The piston of a magnetic air cylinder is a row of loose rings. Your part runs through the middle and clamps them.

Measured from the piston's middle:
- Magnets, pole washers and guide rings, all bored 5.1, reach to 17.75 on each side. Neighbouring magnets meet with like poles, so the row doesn't hold itself together.
- An aluminium end piece, bored 5.1, follows from 17.75 to 31. In its inner face an O-ring, 5 x 1, seals on the rod up to 19.05.
- An M4 nut, 3.2 thick, closes each end. Nothing may reach beyond 42.

Air trapped between the piston's seals can push the ends apart with up to 141 N. The part must not short the magnets' field. Humid compressed air, 5 to 60 °C. 2,000 a year.

A plain steel rod would lead the field past the magnets and rust in wet air. Stainless 303 avoids both and turns easily.

Ground bar of 5 mm is used as it comes. It fills the 5.1 bores closely and gives the O-rings a smooth surface without further work. The full diameter runs to 26.5 from the middle, past the O-ring and 8.75 into each end piece, which it centres.

A 1 mm cone then leads down to 4 mm for the M4 thread; it also guides the O-ring on. The 4 mm end begins at 27.5, inside the end piece, so the nut clamps the row before it runs out of thread. At 71 long the rod stands 1.3 out of each nut.

The load is small: 141 N over the M4's 8.8 mm² is 16 MPa. Both ends are alike, so it can't be fitted the wrong way round.

The part in build123d (millimetres):

```python
"""Tie rod."""

from build123d import *

EDGE = 0.5  # chamfer on outside edges
ROD_D = 5
ROD_L = 71
ROD_M = 4
ROD_END_L = 8


def half_section(outline):
    """The sketch of a turned piece from (radius, z) corners."""
    with BuildSketch(Plane.XZ, mode=Mode.PRIVATE) as section:
        Polygon(*outline, align=None)
    return section.sketch


shoulder, lead = ROD_L / 2 - ROD_END_L, (ROD_D - ROD_M) / 2
half = [(0, ROD_L / 2), (ROD_M / 2 - EDGE, ROD_L / 2), (ROD_M / 2, ROD_L / 2 - EDGE), (ROD_M / 2, shoulder), (ROD_D / 2, shoulder - 2 * lead)]
with BuildPart() as rod:
    revolve(half_section(half + [(r, -z) for r, z in reversed(half)]), Axis.Z)

result = rod.part
```
